Under water this cap keeps a pool vacuum's charging socket dry at 3 m, and the owner takes it off for every charge, with a coin or key if it is tight. Depths count inward from the seat on which the cap lands, at the bottom of a recess 33.6 mm across and 2.5 mm deep. A smooth well 18 mm across runs from 2.3 to 9 mm, with the socket's 10 mm flange standing up to 6.2 mm; round the well's 21.6 mm outside lies a dish 30.8 mm across and 10.5 mm deep, whose wall carries two thread ridges of 8 mm lead, 1.2 mm high, centred 3.8 mm down. Sand will get into that thread. We need 50,000 a year.

I seal on the well's smooth bore, so that the seal does not depend on how hard the owner tightens the cap. A 17.8 mm plug carries a 15.5 x 1.5 mm O-ring in a groove, squeezed by about 23%. Three metres of water add only 0.03 x 254 = 8 N. The plug is hollow, to clear the socket's flange.

The thread stands outside the seal, on two separate sectors 30.4 mm across. The mould's jaws pass between them to reach the O-ring's groove, which a full ring of thread would shut in. The same jaws form the thread, so no core has to unscrew. A 2 mm flute across each sector sheds sand.

The head is 33 mm across and 3.5 mm thick. Plain, it would stand only 1 mm proud of the recess, all of it lost to the rounding of its edge, so fingers would find no grip and even a cap that is not tight would need the coin or key. So a ribbed ring runs round its edge, 2 mm thick and 5 mm high, and stands 6 mm proud; 24 flutes 0.6 mm deep form its ribs, and a coin still turns inside its 29 mm. A slot of 14 x 6.5 mm, 5.5 mm deep, takes the coin or key, with 1.8 mm of floor left below it. Pockets beside the slot keep the section from getting thick. Acetal turns easily in the housing's thread without grease.

The model, in build123d:

```python
"""Charge cap. Its plug carries an O-ring in a groove, and seals in the well over the charging socket; fingers turn it by its ribbed ring, and the recess takes a key or a coin. Z points outward, and the seat on which the cap lands is at z = 39.5."""

import functools
import math
from build123d import *

DRAFT = 0.6
FLANK, THREAD_SLACK = 30, 0.4  # of the moulded threads: flank angle and axial play
CAP_D, CAP_SEAT, CAP_TOP, KEY_L, KEY_W, KEY_DEPTH = 33, 39.5, 43, 14, 6.5, 5.5
WELL_BORE = 18
WELL_WALL = 1.8
CAP_THREAD = 30.4
CAP_LEAD = 8
CAP_TOOTH = 1.2
RIDGE_Z = 35.7
CAP_LUG_W, CAP_FLUTE_W = 13, 2
CAP_FOOT, CAP_RING_Z, CAP_GROOVE, CAP_GROOVE_W = 33.2, 35.2, 15.8, 2  # O-ring 15.5 x 1.5
CAP_GRIP_TOP, CAP_GRIP_T, CAP_GRIP_FLUTES = 48, 2, 24  # ribbed ring for the fingers


def draft(height):
    return abs(height) * math.tan(math.radians(DRAFT))


def profile(*corners, plane=Plane.XZ):
    """A closed sketch through (a, b) corners; a third number rounds that corner."""
    with BuildSketch(plane) as sketch:
        Polygon(*[c[:2] for c in corners], align=None)
        for a, b, r in (c for c in corners if len(c) == 3):
            fillet(sketch.vertices().sort_by_distance((a, b, 0))[0], r)
    return sketch.sketch


def rod(d, low, high, mode=Mode.ADD):
    with Locations((0, 0, (low + high) / 2)):
        Cylinder(d / 2, abs(high - low), mode=mode)


def rib(length, thickness, root, tip, mode=Mode.ADD):
    """A drafted rib along X that stands along Z."""
    with BuildPart(mode=Mode.PRIVATE) as blade:
        with BuildSketch(Plane.XY.offset(root)):
            Rectangle(length, thickness)
        with BuildSketch(Plane.XY.offset(tip)):
            Rectangle(length - 2 * draft(tip - root), thickness - 2 * draft(tip - root))
        loft()
    add(blade.part, mode=mode)


def tooth(pitch_r, z, width, *radii):
    """Corners of a thread's section between two radii, the root first; it is that wide on the pitch radius, and its crest is drafted."""
    slope = math.copysign(math.tan(math.radians(FLANK)), radii[0] - radii[1])
    root, crest = ((r, width / 2 + (r - pitch_r) * slope) for r in radii)
    return [(root[0], z - root[1]), (crest[0] + 0.1 * slope, z - crest[1] - 0.1 * slope ** 2), (crest[0], z + crest[1]), (root[0], z + root[1])]


def helix(corners, lead, first, last):
    """Carries a section, given as it lies on +X, along a right-handed helix from one angle to another."""
    r, z = corners[0]
    with BuildPart() as turn:
        sweep(profile(*corners), Edge.make_helix(lead, lead * (last - first) / 360, r, center=(0, 0, z)), is_frenet=True)
    return Pos(0, 0, lead * first / 360) * Rot(0, 0, first) * turn.part


CAP_PITCH = CAP_LEAD / 2
CAP_PITCH_R = (CAP_THREAD - CAP_TOOTH) / 2 + 0.1
CAP_LUG_X, CAP_LUG_FOOT = WELL_BORE / 2 + WELL_WALL + 0.4, RIDGE_Z - CAP_PITCH + 0.4


def cap_flutes():
    """One across each sector of the cap's thread: it sheds sand, and frees the mould's jaws where they meet."""
    with BuildPart() as flute:
        with Locations((CAP_THREAD / 2, 0)):
            rib(2 * CAP_TOOTH + 0.8, CAP_FLUTE_W, CAP_LUG_FOOT, CAP_SEAT)
    return [Rot(0, 0, turn) * flute.part for turn in (0, 180)]


@functools.cache
def cap_lugs():
    """Two sectors of the cap's thread; the mould's jaws pass between them. Drawn tight, with the play on the idle flank."""
    groove = tooth(CAP_PITCH_R, RIDGE_Z + THREAD_SLACK / 2 - 0.05, (CAP_PITCH + THREAD_SLACK) / 2, CAP_THREAD / 2 + 0.2, CAP_THREAD / 2 - CAP_TOOTH)
    turn = helix(groove, CAP_LEAD, -45, 45)
    with BuildPart() as lug:
        rod(CAP_THREAD, CAP_LUG_FOOT, CAP_SEAT)
        half = CAP_LUG_W / 2
        extrude(profile((CAP_LUG_X, 0), (CAP_LUG_X + 2 * draft(half), -half), (CAP_D, -half), (CAP_D, half), (CAP_LUG_X + 2 * draft(half), half), plane=Plane.XY), CAP_SEAT, dir=(0, 0, 1), mode=Mode.INTERSECT)
        with Locations((0, 0, 0), (0, 0, -CAP_PITCH)):
            add(turn, mode=Mode.SUBTRACT)
        add(cap_flutes()[0], mode=Mode.SUBTRACT)
    return [Rot(0, 0, turn) * lug.part for turn in (0, 180)]


r, plug, root = CAP_D / 2, WELL_BORE / 2 - 0.1, CAP_GROOVE / 2
low, high, hollow = CAP_RING_Z - CAP_GROOVE_W / 2, CAP_RING_Z + CAP_GROOVE_W / 2, CAP_TOP - KEY_DEPTH - 1.8
with BuildPart() as cap:
    revolve(profile((0, CAP_TOP), (r - CAP_GRIP_T, CAP_TOP, 0.5), (r - CAP_GRIP_T + draft(CAP_GRIP_TOP - CAP_TOP), CAP_GRIP_TOP, 0.5),
                    (r - draft(CAP_GRIP_TOP - CAP_SEAT), CAP_GRIP_TOP, 0.8), (r, CAP_SEAT), (plug, CAP_SEAT), (plug, high), (root, high), (root, low), (plug, low), (plug, CAP_FOOT + 0.4), (plug - 0.4, CAP_FOOT),
                    (root - 1.7, CAP_FOOT), (root - 1.8, hollow), (0, hollow)), Axis.Z)
    with PolarLocations(r, CAP_GRIP_FLUTES):  # open at the top, so that they draw with the head
        rib(1.4, 2, CAP_GRIP_TOP + 1, CAP_TOP, Mode.SUBTRACT)
    add(cap_lugs())
    with BuildSketch(Plane.XY.offset(CAP_TOP)):
        RectangleRounded(KEY_W, KEY_L, 1.2)
    extrude(amount=-KEY_DEPTH, taper=3, mode=Mode.SUBTRACT)
    with Locations(*[Pos(x, 0) * Rot(0, 0, 90) for x in (-5.3, 5.3)]):  # cored beside the recess
        rib(5, 1.9, CAP_FOOT, CAP_SEAT + 1.3, Mode.SUBTRACT)

result = cap.part
```
